Owners read a battery module's charge and status from six small lamps in its front cover. This part covers the lamps and surrounds the push button below them. The front should look like one dark surface, on which a lamp shows only when it is lit.

Sizes in mm from the middle of the recess, y up:

- Recess in the steel cover: 1.5 deep, with a flat floor 37 wide and 121 high and fully round ends.
- Lamp slot in that floor: 8 wide, y = -27 to 49. The lamps' light guide ends 0.1 below the floor.
- Button: a 12 mm threaded body at y = -42, through a 12.4 hole in the steel. Its 14 mm bezel is drawn down onto this part by a nut, over a thin sealing ring.
- Rain must not enter through the slot (IP65).
- Fingers press on it daily.

Quantity: 10,000 a year.

One smoked polycarbonate sheet, unbroken over the lamps, hides them until they light and leaves no joint there for rain. The shape is flat, so a steel-rule die cuts it from self-adhesive sheet and no mould is needed.

It measures 36 x 120 mm with round ends, which leaves 0.5 mm of play all round in the recess. At 1 mm thick it lies 0.5 mm below the cover's face, so its edge is protected.

The adhesive has to seal the slot. It has 14 mm of steel on each side of it, 11 above, and nearly 9 between the slot and the button's hole. Over the slot the sheet spans only 8 mm, and the light guide 0.1 mm behind stops it from bowing under a finger.

The button hole is 12.2 mm, 0.1 clear of the body all round. It shares its centre with the lower round end, so an even 11.9 mm of sheet surrounds it and carries the bezel's seal.

CAD program (build123d, mm):

```python
"""Display window. Smoked sheet, unbroken over the lamps, which shine through it."""

from build123d import *

WINDOW_W = 36
WINDOW_H = 120
WINDOW_T = 1
BUTTON_AT = (0, -42)
BUTTON_D = 12
BUTTON_HOLE = BUTTON_D + 0.2
CUT = Mode.SUBTRACT


def holes(places, d):
    """Round holes in the open sketch."""
    with Locations(*places):
        Circle(d / 2, mode=CUT)


with BuildPart() as window:
    with BuildSketch():
        SlotOverall(WINDOW_H, WINDOW_W, rotation=90)
        holes([BUTTON_AT], BUTTON_HOLE)
    extrude(amount=WINDOW_T)

result = window.part
```
